This piece closes the back of a machine's hood against dust and hands, and 40 are needed a year. The opening is 1,070 mm wide and 210 mm high between two uprights and two cross bars, each with a groove 8.2 mm wide and 12 mm deep along the middle of the face towards the opening; the upper bar goes on last. It carries nothing but a hand's push when it is wiped, and it shouldn't rattle or need screws.

Held in grooves on all four sides, the panel needs no fixings: it slides down between the uprights before the top bar closes the frame. It measures 1,093.5 x 233.5 mm, so it laps 11.75 mm into each side groove, stands on the floor of the lower one and leaves 0.5 mm free in the upper.

The grooves are 8.2 mm wide, and plain thin sheet would rattle in them. I fold the top and bottom edges of a 1.5 mm sheet into flanges, which makes the panel 8 mm deep and leaves 0.2 mm of play. The flanges also stiffen the long edges. A solid 8 mm plate would fit as well but weigh about 5.5 kg, against 1.1 kg.

5052-H32 takes the bends at an inside radius of one thickness. The blank is laser cut, and two folds finish its form.

CAD program (CadQuery, mm):

```python
"""Rear panel."""

import cadquery as cq

SHEET = 1.5
TABLE_W = 1150
DECK_Z = 770
PROFILE = 40
SLOT_DEEP = 12
POST_X = (TABLE_W - PROFILE) / 2
HOOD_TOP, HOOD_H = 1645, 290
LEVELS = (DECK_Z + PROFILE / 2, HOOD_TOP - HOOD_H + PROFILE / 2, HOOD_TOP - PROFILE / 2)  # the rails' middles
CROSS_L = 2 * POST_X - PROFILE
PANEL_DEEP = 8
PANEL_LAP = SLOT_DEEP - 0.25

SLOT_FLOOR = PROFILE / 2 - SLOT_DEEP  # from a bar's middle
HOOD_PANEL_H = LEVELS[2] - LEVELS[1] - 2 * SLOT_FLOOR - 0.5


def hood_panel(length):
    """A sheet with its top and bottom edges bent forward."""
    width = length + 2 * PANEL_LAP
    inside = (
        cq.Workplane("XY", origin=(0, SHEET - PANEL_DEEP / 2, SHEET))
        .box(width, PANEL_DEEP - SHEET, HOOD_PANEL_H - 2 * SHEET, centered=(True, False, False))
        .edges("|X and <Y")
        .fillet(SHEET)
    )
    return (
        cq.Workplane("XY")
        .box(width, PANEL_DEEP, HOOD_PANEL_H, centered=(True, True, False))
        .edges("|X and <Y")
        .fillet(2 * SHEET)
        .cut(inside)
    )


result = hood_panel(CROSS_L)
```
